- Locks a drone's folding arm open, by hand and without play. 8,000 a year, outdoors.
- Measured along the arm from the hinge: a fixed half-round cradle, 29.9 mm across and 40 mm long, takes the arm's swinging end, about 27 mm across. Over the last 8 mm the two complete a full round, whose last 5 mm narrow by 4° a side.
- The cradle alone carries three ribs of a right-hand square thread: 6.5 mm pitch, 32.4 mm across, 3 mm wide, the first at 11 mm.
- The arm's end, a ferrule, runs on past the cradle to 43 mm, and its web at the hinge reaches out to 8.2 mm. This part must clear both, new or worn.
- Beyond the joint runs the arm's tube, 24 mm across. Unlocked, this part slides back along it and must stay where it is left; a 24 x 1 mm O-ring is available for that.
- Thrust bends the joint with 16 N m.
- Wear must not bring back play.

Two turns on the ribs pull this sleeve 13 mm toward the hinge, and its inner cone clamps cradle and arm end into one. At 4° the cone locks itself, since tan 4° = 0.07 is below the friction of nylon on aluminium. The cone's seat runs 2.3 mm past the mating one, so the sleeve can be screwed further as it wears. Its front then moves from 10.5 to 8.2 mm, level with the web's tip, which fits inside the sleeve's 33.4 mm mouth; farther out the web slopes back and stays 0.6 mm clear. The shoulder behind the cone moves from 48 to 45.7 mm, still 2.7 mm off the arm's end.

It is moulded in glass-filled nylon, straight off a core. The thread, its relief and the O-ring's groove would hold that core fast, so they are turned afterwards in one chucking, which also keeps them in line. The thread's groove is 3.8 mm wide for the 3 mm ribs. A gash 16.5 mm wide across the thread leaves its ends blunt instead of feathered. The O-ring's groove is 25.6 mm across, which squeezes the 1 mm cord by a fifth on the tube. Outside, 24 flutes and a raised rim give wet fingers a hold.

The model, in CadQuery:

```python
"""Lock sleeve."""

import math
import cadquery as cq

ARM_D = 24
CRADLE_L = 40
CRADLE_R = 15
RIB_R = 16.2
RIB_PITCH = 6.5
RIB_FIRST = 11
CONE_L = 5
CONE_ANGLE = 4
O_RING_GROOVE_W = 1.4
O_RING_GROOVE_D = 25.6
SLEEVE_START, SLEEVE_L, SLEEVE_R, SLEEVE_FLUTES = 10.5, 44, 19, 24
THREAD_START, THREAD_END, THREAD_GROOVE, RELIEF_END, TAKE_UP, SLEEVE_NOSE = 13.5, 24.5, 3.8, 31, 2.3, 6.5
GASH_W, GASH_TURN = 16.5, -15  # across both ends of the sleeve's thread


def on_cone(x):
    """A point of the cone on which the lock sleeve seats."""
    return x, CRADLE_R - 0.05 - (x - CRADLE_L + CONE_L) * math.tan(math.radians(CONE_ANGLE))


SLEEVE_END, THREAD_FLANK, THREAD_ROOT = SLEEVE_START + SLEEVE_L, RIB_FIRST - 0.1, RIB_R + 0.2
O_RING_X = SLEEVE_END - 3.8


def make_lock_sleeve():
    """Drawn screwed home. Two turns on the cradle's ribs draw its self-locking cone over cradle and ferrule; the thread has room to take up wear."""
    end, mouth, shoulder, seat = SLEEVE_END, THREAD_ROOT + 0.3, SLEEVE_END - SLEEVE_NOSE, on_cone(CRADLE_L + TAKE_UP)
    sleeve = (
        cq.Workplane("XY")
        .polyline([
            (SLEEVE_START, mouth),
            (SLEEVE_START, SLEEVE_R + 1.2),
            (SLEEVE_START + 2.5, SLEEVE_R + 1.1),
            (SLEEVE_START + 4, SLEEVE_R + 0.2),
            (end - 8, SLEEVE_R - 0.6),
            (end, ARM_D / 2 + 2.4),
            (end, ARM_D / 2 + 0.12),
            (shoulder, ARM_D / 2 + 0.2),
            (shoulder, seat[1] - 0.1),
            seat,
            on_cone(CRADLE_L - CONE_L - 1),
            (THREAD_START, CRADLE_R + 0.3),
            (THREAD_START - 0.2, mouth - 0.1),
        ])
        .close()
        .revolve(360, (0, 0, 0), (1, 0, 0))
        .edges(cq.selectors.NearestToPointSelector((end - 8, 0, 0)))
        .fillet(5)
    )

    flute = (
        cq.Workplane("YZ", origin=(SLEEVE_START + 9, 0, SLEEVE_R + 0.9))
        .rect(1.6 - 2 * 0.3, 3 - 2 * 0.3)
        .workplane(offset=SLEEVE_L - 12)
        .rect(1.6 + 2 * 0.4, 3 + 2 * 0.4)
        .loft(ruled=True)
    )
    flutes = [flute.rotate((0, 0, 0), (1, 0, 0), k * 360 / SLEEVE_FLUTES).val() for k in range(SLEEVE_FLUTES)]
    sleeve = sleeve.cut(cq.Compound.makeCompound(flutes))

    gash_l = THREAD_END + 1 - SLEEVE_START
    gash = (
        cq.Workplane("YZ", origin=(SLEEVE_START, SLEEVE_R / 2, 0))
        .rect(SLEEVE_R + 2 * 0.2, GASH_W + 2 * 0.2)
        .workplane(offset=gash_l)
        .rect(SLEEVE_R, GASH_W)
        .loft(ruled=True)
        .rotate((0, 0, 0), (1, 0, 0), GASH_TURN)
    )
    bore = cq.Solid.makeCone(
        mouth - 0.1, THREAD_ROOT + 0.05, gash_l, cq.Vector(SLEEVE_START, 0, 0), cq.Vector(1, 0, 0)
    )
    sleeve = sleeve.cut(gash.intersect(cq.Workplane(obj=bore)))  # it leaves the thread blunt ends

    relief = (
        cq.Workplane("YZ", origin=(THREAD_END, 0, 0))
        .circle(THREAD_ROOT + 0.1)
        .extrude(RELIEF_END - THREAD_END)
    )
    sleeve = sleeve.cut(relief)

    turn = (
        cq.Workplane("XZ")
        .moveTo(CRADLE_R - 0.5, 0)
        .rect(THREAD_ROOT - CRADLE_R + 0.5, THREAD_GROOVE, centered=False)
        .sweep(cq.Wire.makeHelix(RIB_PITCH, RIB_PITCH, CRADLE_R), isFrenet=True)
        .val()
    )
    for k in range(3):
        place = cq.Plane((THREAD_FLANK + (k - 0.25) * RIB_PITCH, 0, 0), (0, 0, 1), (1, 0, 0))
        sleeve = sleeve.cut(cq.Workplane(obj=turn.moved(cq.Location(place))))

    o_ring_groove = (
        cq.Workplane("YZ", origin=(O_RING_X - O_RING_GROOVE_W / 2, 0, 0))
        .circle(O_RING_GROOVE_D / 2)
        .extrude(O_RING_GROOVE_W)
    )
    return sleeve.cut(o_ring_groove)


result = make_lock_sleeve()
```
